The print head of a dispenser hangs below the table of its vertical slide. Design what connects them; it must also work the homing sensor.

Datum: the table's centre on its front face, x right, y up. The table is 40 x 40, with M4 threads at x ±14, y ±12 and 3 mm pins, 5 long, at x ±14, y 0; the right one is a diamond pin, relieved along x. The head's flat back has M4 clearance holes at x -37 and 10, y -113.5 and -78.5, and its top edge comes no higher than y -24.

The sensor is fixed to the slide's left side and looks forward, 4 mm behind the table's face level. With the table at its upper stop, the lens is centred at x -29, y -39. It must be covered for about the last 5 mm of the way up and clear below that.

A stall pushes the nozzle up with 134 N at x -21, 31 mm ahead of the table's face. Forty a year, and light, since the vertical motor carries it.

Table and head back are parallel, so a flat plate can join them and serve as the sensor's flag too. I cut it from 6.35 mm 6061 by laser, then drill and ream it in a jig and anodise it.

At the table it is 40 wide. Lower down it widens to 67 on the left, because the head's screws lie 47 apart and off to that side. It ends at y -123, below the lower screws.

The left edge widens along a 60 degree slope, which does the homing. At x -29 the slope lies at y -33.7, so it crosses the lens's centre 5.3 before the upper stop.

A stall bends the plate with 134 x 31 = 4.2 N m. Just below the table, 40 x 6.35 has a section modulus of 269 mm³, so that is about 15 MPa.

The pin holes, reamed to 3.02, slip over the table's pins and keep the head upright. Both can be round, since the diamond pin takes up the error in their distance. The head's screws have threads in the plate.

The model, in CadQuery:

```python
"""Z plate."""

import math
import cadquery as cq

PLATE = 6.35
BODY_W = 40
TABLE_L = 40
TABLE_HOLES = (12, 14)
X_TABLE = 87
Z_TABLE = 338.5
HEAD_X = 66
HEAD_Z = 232.5
HEAD_PLATE_SCREWS = [(x, y) for x in (-16, 31) for y in (-7.5, 27.5)]
CLEARANCE = {2: 2.4, 2.5: 2.9, 3: 3.4, 4: 4.5, 5: 5.5, 6: 6.6}
TIGHT = 0.02  # holes for pressed dowels are reamed so much under, and those that slip over them so much over

w, wing, knee, low = BODY_W / 2, -47, -18, -123
slope = (-wing - w) * math.tan(math.radians(60))
plate = (
    cq.Workplane("XY")
    .polyline([(wing, low), (w, low), (w, TABLE_L / 2), (-w, TABLE_L / 2), (-w, knee), (wing, knee - slope)])
    .close()
    .extrude(PLATE)
)
plate = plate.edges("|Z").edges("not(<Y or >Y)").fillet(10)
plate = plate.edges("|Z and <Y").fillet(2)
plate = plate.edges("|Z and >Y").fillet(1)

# the screws and dowels on the slide's table
b, a = TABLE_HOLES
dowel = 3 + TIGHT
plate = (
    plate.faces(">Z")
    .workplane(origin=(0, 0, PLATE))
    .rarray(2 * a, 2 * b, 2, 2)
    .cskHole(CLEARANCE[4], 2.24 * 4, 90)
    .faces(">Z")
    .workplane(origin=(0, 0, PLATE))
    .pushPoints([(-a, 0), (a, 0)])
    .cskHole(dowel, dowel + 0.6, 90)
)

# the head's tapped holes, M4
head = [(HEAD_X - X_TABLE + x, HEAD_Z - Z_TABLE + y) for x, y in HEAD_PLATE_SCREWS]
plate = plate.faces(">Z").workplane(origin=(0, 0, PLATE)).pushPoints(head).hole(4)

result = plate
```
